Two of these rotary valves control the oil in a prosthetic knee damper. A small gearmotor rated at 0.025 N m turns each one by 90 degrees, from open to shut. The last half of the turn has to meter very small flows, because the knee yields under the wearer's weight there.

The datum is the joint face on the motor's side. A hardened sleeve with a honed 6 mm bore reaches from there to 12.4 mm. Two opposite 2.2 mm ports, centred at 9 mm, bring oil at up to 200 bar. It leaves through a 3.5 mm hole beyond the sleeve's far end, at up to 4 bar. Below the face are a 1 mm thrust washer with a 3.3 mm bore and then the motor's coupler, 3.2 mm inside as far as 5 mm down, with a driving slot 1.5 mm wide from 1.4 to 4.2 mm down. A fixed home pin, 2.5 mm thick, points at the valve's axis 3.2 mm down, square to the ports, and ends 3.9 mm from the axis. The valve shuts anticlockwise, seen from the sleeve's far end, and at 90 degrees its 10 mm long drive pin must meet the home pin: there the controller zeroes the motor's sensor. No oil may reach the motor. 600 a year.

With so little torque, pressure must not press the valve against its sleeve. A 2.2 mm window goes straight through, so oil enters from both sides alike, and a 3.5 mm hollow leads it out at the tip.

The window shuts after 2 × asin(2.2 / 6) = 43 degrees. Behind each mouth a V-notch tapers to nothing and closes at 85 degrees, so the rest of the turn meters finely.

Leakage is limited by fit: 420 stainless is turned, hardened and ground to 0.008 mm under the bore. A shallow groove centres the valve in its oil film. A second one, with a 1 mm hole into the hollow, drains what creeps toward the motor, so the O-ring in the third groove sees only return pressure.

The shoulder rests on the thrust washer. A 3 mm stub passes through it, with a 1.5 mm cross hole for a pin that lies in the coupler's slot. The hole stands 27 degrees back from the window, so that this pin meets the home pin at 90 degrees.

CAD program (OpenSCAD, mm):

```openscad
// Valve.

$fn = 96;

DRILL_POINT = 140;

KD_SPLIT = 46;
VALVE_L = 12.3;
VALVE_BORE = 3.5;
PORT_Z = 55;
SPOOL_D = 6;
CROSS_PIN_D = 1.5;
CROSS_PIN_Z = -3.2;
CROSS_PIN_TURN = -27;
VALVE_R = (SPOOL_D - 0.008) / 2;
STUB_R = 1.5;
STUB_END = -4.8;
WINDOW_D = 2.2;
WINDOW_AT = PORT_Z - KD_SPLIT;
DRAIN_AT = 3.25;
VALVE_SEAL_Z = 1.55;
NOTCH_SHUT = 85;
NOTCH_ANGLE = 60;
NOTCH_THROW = 0.65;  // a notch's root is an arc whose centre lies NOTCH_THROW off the axis
NOTCH_SWEEP = 48;
NOTCH_TIP = asin(WINDOW_D / SPOOL_D) - NOTCH_SHUT;
NOTCH_R = norm([VALVE_R, NOTCH_THROW]);
VALVE_GROOVES = [[2.2, VALVE_SEAL_Z, 1.3], [2.6, DRAIN_AT, 0.7], [2.6, 6.2, 0.6]];  // floor, middle, width
VALVE = [
    [0, STUB_END],
    [STUB_R - 0.3, STUB_END],
    [STUB_R, STUB_END + 0.3],
    [STUB_R, 0],
    [VALVE_R, 0],
    for (g = VALVE_GROOVES) each [
        [VALVE_R, g[1] - g[2] / 2],
        [g[0], g[1] - g[2] / 2],
        [g[0], g[1] + g[2] / 2],
        [VALVE_R, g[1] + g[2] / 2]
    ],
    [VALVE_R, VALVE_L - 0.6],
    [2.7, VALVE_L],
    [VALVE_BORE / 2, VALVE_L],
    [VALVE_BORE / 2, 2.7],
    [0, 2.7]
];

module drill(d, depth) {
    r = d / 2;
    rotate_extrude()
        polygon([[0, 0], [r, 0], [r, depth], [0, depth + r / tan(DRILL_POINT / 2)]]);
}

module valve_window() {
    translate([-3, 0, WINDOW_AT])
        rotate([0, 90, 0])
            drill(WINDOW_D, 6.5);
    translate([0, 3, DRAIN_AT])
        rotate([90, 0, 0])
            drill(1, 2);
    rotate([0, 0, CROSS_PIN_TURN])
        translate([-2, 0, CROSS_PIN_Z])
            rotate([0, 90, 0])
                drill(CROSS_PIN_D, 4);
}

vee = [
    [NOTCH_R, 0],
    [NOTCH_R + 1, -tan(NOTCH_ANGLE / 2)],
    [NOTCH_R + 1, tan(NOTCH_ANGLE / 2)]
];

module notches() {
    for (turn = [0, 180])
        rotate([0, 0, NOTCH_TIP + turn])
            translate([0, -NOTCH_THROW, WINDOW_AT])
                rotate([0, 0, atan2(NOTCH_THROW, VALVE_R)])  // at that centre, x toward the tip
                    rotate_extrude(angle = NOTCH_SWEEP)
                        polygon(vee);
}

difference() {
    rotate_extrude()
        polygon(VALVE);
    valve_window();
    notches();
}
```
